A film-stretching roller needs a shaft end that carries it and brings in the drive. Heights count from the end of the roller's aluminium tube, which is 60 mm outside and bored to 55 mm for a depth of 17 mm. A 6 mm plate with a 24 mm wide slot ends at 29 mm; on it sits a bearing of 15 mm bore, up to 46 mm. Above that comes a gear, 22 mm high with a 15 mm bore and a keyway for a 5 mm key, which must be clamped from the top. The gear pushes sideways with up to 1,250 N at 62 mm, and a jammed film can bring 36 Nm. Indoors; two rollers per machine make 600 a year.

The part is a row of steps, so it is turned from S355 bar. The spigot, 16 mm long, is finished first; the rest is turned from it, so that roller and bearing run true.

The spigot is 0.08 mm over the 55 mm bore. That stretches the tube to about 100 MPa and grips with some 70 Nm at a friction of 0.12, nearly twice the jam torque, so no pin is needed. A 58 mm collar, 3 mm thick, stops it at the tube's end.

A 20 mm neck passes the slot and gives the bearing a shoulder at 29 mm. Above it the shaft is 15 mm. The gear's push acts 24.5 mm above the bearing's middle: 31 Nm, or 92 MPa.

A milled seat 3 mm deep takes a 5 × 16 key. The shaft ends at 67.5 mm, 0.5 mm below the gear's top, so a washer and an M5 screw clamp the gear.

CAD program (FreeCAD, mm):

```python
"""Upper journal."""

import FreeCAD as App
import Part
from FreeCAD import Vector

PRESS = 0.04
TOP_Z = (630, 636)
GEAR_W = 20
STRETCH_TUBE = (60, 3)
STRETCH_Z = (75, 607)
JOURNAL_D = 15
TUBE_SOCKET = 55
TUBE_SOCKET_DEEP = 17
FLANGE_HIGH = 17
GEAR_Z = TOP_Z[1] + FLANGE_HIGH
X, Z = Vector(1, 0, 0), Vector(0, 0, 1)


def turned(profile):
    """Revolves a profile (radius, z) about Z."""
    points = [Vector(r, 0, z) for r, z in profile]
    face = Part.Face(Part.makePolygon(points + points[:1]))
    return face.revolve(Vector(0, 0, 0), Z, 360)


def stepped(steps, start=0, edge=0.5):
    """The profile of a shaft whose steps are (diameter, up to z), with both ends chamfered."""
    profile, z = [], start
    for diameter, end in steps:
        profile, z = profile + [(diameter / 2, z), (diameter / 2, end)], end
    (first, _), (last, _) = profile[0], profile[-1]
    inside = [(0, z), (0, start)]
    return [(first - edge, start), (first, start + edge), *profile[1:-1], (last, z - edge), (last - edge, z), *inside]


def keyway(width, length, middle, xs):
    """A DIN 6885 A key or its seat, along Z on the +X side of a shaft."""
    x, r = xs[0], width / 2
    low, high = middle - length / 2 + r, middle + length / 2 - r
    seat = Part.Wire([
        Part.LineSegment(Vector(x, r, low), Vector(x, r, high)).toShape(),
        Part.Arc(Vector(x, r, high), Vector(x, 0, high + r), Vector(x, -r, high)).toShape(),
        Part.LineSegment(Vector(x, -r, high), Vector(x, -r, low)).toShape(),
        Part.Arc(Vector(x, -r, low), Vector(x, 0, low - r), Vector(x, r, low)).toShape(),
    ])
    return Part.Face(seat).extrude(X * (xs[1] - xs[0]))


def journal_steps(shoulder, end):
    """z = 0 is the end of the roller's tube."""
    return stepped([(TUBE_SOCKET + 2 * PRESS, 0), (STRETCH_TUBE[0] - 2, 3), (20, shoulder), (JOURNAL_D - 0.01, end)], start=1 - TUBE_SOCKET_DEEP)


JOURNAL_KEY = GEAR_Z + GEAR_W / 2 + 1 - STRETCH_Z[1]

end = GEAR_Z + GEAR_W + 1.5 - STRETCH_Z[1]
journal = turned(journal_steps(TOP_Z[1] - STRETCH_Z[1], end))
journal = journal.cut(Part.makeCylinder(5 / 2, 12, Vector(0, 0, end - 12)))
journal = journal.cut(keyway(5, 16, JOURNAL_KEY, (JOURNAL_D / 2 - 3, JOURNAL_D)))

result = journal
Part.show(result)
```
